One pedestal a year joins the torso of a small indoor robot to its deck; all positions here are from the deck's centre and top. The deck offers four screw holes at 22 mm to each side and 26 mm ahead and behind, a 4 mm peg 36 mm ahead, and a 16 mm wire hole 25 mm behind; the torso's foot, 46 mm wide and 66 mm long with 6 mm corners, sits 30 mm up and takes four screws from below, at 15 mm to each side and 15 mm ahead, and at 17 mm to each side and 20 mm behind. A computer box, whose front stands 50 mm behind, is screwed on by posts that end 42 mm behind, 37 mm up and 14 mm to each side, base wires leave rearward 14 mm up while motor wires rise into the torso, the chest above starts at 67 mm, and the arm can tip the torso fore and aft with 2 N m.

The pedestal must hold the torso upright and let wires through, so I make it a hollow skirt, 55 mm tall, on a round plinth of 96 mm. For a single piece with this many bosses, printing in PA12 needs no tool.

A 2.4 mm shelf at 30 mm carries the torso's foot. The top has an opening 0.3 mm larger all round, which catches the waist if it leans. Until that gap closes the waist's four screws hold it, helped by the box, which is screwed to the chest too. Even alone they would do: 2 N m pulls the two at one end with 2 / 0.035 / 2 = 29 N each, which 2.9 mm screws bear easily. Against 2 N m, the deck screws on one side pull 2 / 0.052 / 2 = 19 N each, which 9 mm deep pilots in 7.5 mm posts hold easily.

Two rear bosses stand out to 42 mm to meet the box. A 15 mm hole below them lets the base wires out, and a slot in the shelf lets the motor's wires up. The grooves and the name plate's recess are only 0.7 mm deep and leave 1.7 mm of wall.

CAD program (CadQuery, mm):

```python
"""Pedestal. Here z = 0 is the ground under the robot, 55 mm below the deck's top, and -y is ahead."""

import cadquery as cq

WALL = 2.4
PLAY = 0.3
BIG_CLEAR, BIG_PILOT = 3.2, 2.3
DECK = 52
PANEL = 3
PLINTH_R, PLINTH_TOP, SKIRT_R, SKIRT_HALF, SKIRT_TOP = 48, 61, 42, 32, 110
PEDESTAL_SCREWS = [(x, y) for x in (-22, 22) for y in (-26, 26)]
WIRE_HOLE, WIRE_HOLE_Y, WIRE_EXIT_Z, MOTOR_WAY = 16, 25, 69, 9.5  # the base's wires, up through the deck and out to the box
SHOULDER_Z = 165
WAIST_X, WAIST_HALF, WAIST_FOOT = 33, 23, -80
FOOT_SCREWS = [(x, s * z) for x, z in ((15, 15), (-20, 17)) for s in (-1, 1)]
SKIRT_GROOVES = (76, 100)
NAME_PLATE = (17.5, 90, 96)
SEAM_W = 1
SEAM_DEEP = 0.7
BOX_AT = (18, 50, 146)
BOTH = (1, -1)  # the arm's side first
BOX_SCREWS = [(BOX_AT[0] + s * x, z - BOX_AT[2]) for x, z in ((24, SHOULDER_Z), (14, 92)) for s in BOTH]


def block(xs, ys, zs, r=0):
    """A pad or pocket between these limits; r rounds its edges along z."""
    body = (
        cq.Workplane("XY", origin=(sum(xs) / 2, sum(ys) / 2, zs[0]))
        .rect(xs[1] - xs[0], ys[1] - ys[0])
        .extrude(zs[1] - zs[0])
    )
    return body.edges("|Z").fillet(r) if r else body


def posts(d, spots, zs, on="XY"):
    """Round bosses or holes at these spots."""
    return cq.Workplane(on).workplane(offset=zs[0]).pushPoints(spots).circle(d / 2).extrude(zs[1] - zs[0])


def bore(d, at, mouth, floor, lead=0.4):
    """A bore with a lead-in chamfer at its mouth."""
    return (
        cq.Workplane("XZ", origin=(*at, 0))
        .polyline([(0, mouth), (d / 2 + lead, mouth), (d / 2, mouth + lead), (d / 2, floor), (0, floor)])
        .close()
        .revolve(360, (0, 0, 0), (0, 1, 0))
    )


def span(half):
    return -half, half


ORIGIN = [(0, 0)]
ALONG_Y = "ZX"  # spots are (z, x), depths run along y


def skirt(inset, zs):
    return (
        posts(2 * (SKIRT_R - inset), ORIGIN, zs)
        .intersect(block(span(SKIRT_HALF - inset), span(1.5 * SKIRT_R), zs))
        .edges("|Z")
        .fillet(4)
    )


foot, shelf = DECK + PANEL, SHOULDER_Z + WAIST_FOOT
fixings = [(y + BOX_AT[2], BOX_AT[0] - x) for x, y in BOX_SCREWS[2:]]

plinth = posts(2 * PLINTH_R, ORIGIN, (foot, PLINTH_TOP)).faces(">Z").chamfer(1.5)
pedestal = skirt(0, (PLINTH_TOP - 1, SKIRT_TOP)).faces(">Z").chamfer(1.2).union(plinth)

# grooves round the skirt, the seam down its middle and the name plate's recess
sunk = block(span(SEAM_W / 2), (-PLINTH_R, 0), (PLINTH_TOP, SKIRT_TOP))
sunk = sunk.union(block(span(NAME_PLATE[0]), (-PLINTH_R, 0), NAME_PLATE[1:]))
for z in SKIRT_GROOVES:
    sunk = sunk.union(posts(2 * PLINTH_R, ORIGIN, (z - SEAM_W / 2, z + SEAM_W / 2)))
sunk = sunk.cut(skirt(SEAM_DEEP, (PLINTH_TOP, SKIRT_TOP)))

pedestal = (
    pedestal.cut(sunk)
    .cut(skirt(WALL, (foot, shelf - WALL)))
    .cut(skirt(WALL, (shelf, SKIRT_TOP - WALL)))
    .union(posts(8, fixings, (WAIST_X + 0.5, SKIRT_R - 3.5), ALONG_Y))
    .union(posts(7, fixings, (SKIRT_R - 4, SKIRT_R), ALONG_Y))
    .cut(posts(BIG_PILOT, fixings, (WAIST_X, SKIRT_R), ALONG_Y))
    .cut(block(span(WAIST_HALF + PLAY), span(WAIST_X + PLAY), (shelf, SKIRT_TOP), r=6))
    .union(posts(7.5, PEDESTAL_SCREWS + [(0, -PLINTH_R + 12)], (foot, shelf - 1)))
)
for spot in PEDESTAL_SCREWS:
    pedestal = pedestal.cut(bore(BIG_PILOT, spot, foot, foot + 9, lead=0.3))
pedestal = (
    pedestal.cut(bore(4.2, (0, -PLINTH_R + 12), foot, foot + 2.5))
    .cut(posts(BIG_CLEAR, [(-z, -x) for x, z in FOOT_SCREWS], (shelf - WALL, shelf)))
    .cut(block(span(MOTOR_WAY), (WIRE_HOLE_Y - 1, WIRE_HOLE_Y + 6), (shelf - WALL, shelf), r=2))
    .cut(posts(WIRE_HOLE - 1, [(WIRE_EXIT_Z, 0)], (SKIRT_R - 5, SKIRT_R), ALONG_Y))
)

result = pedestal
```
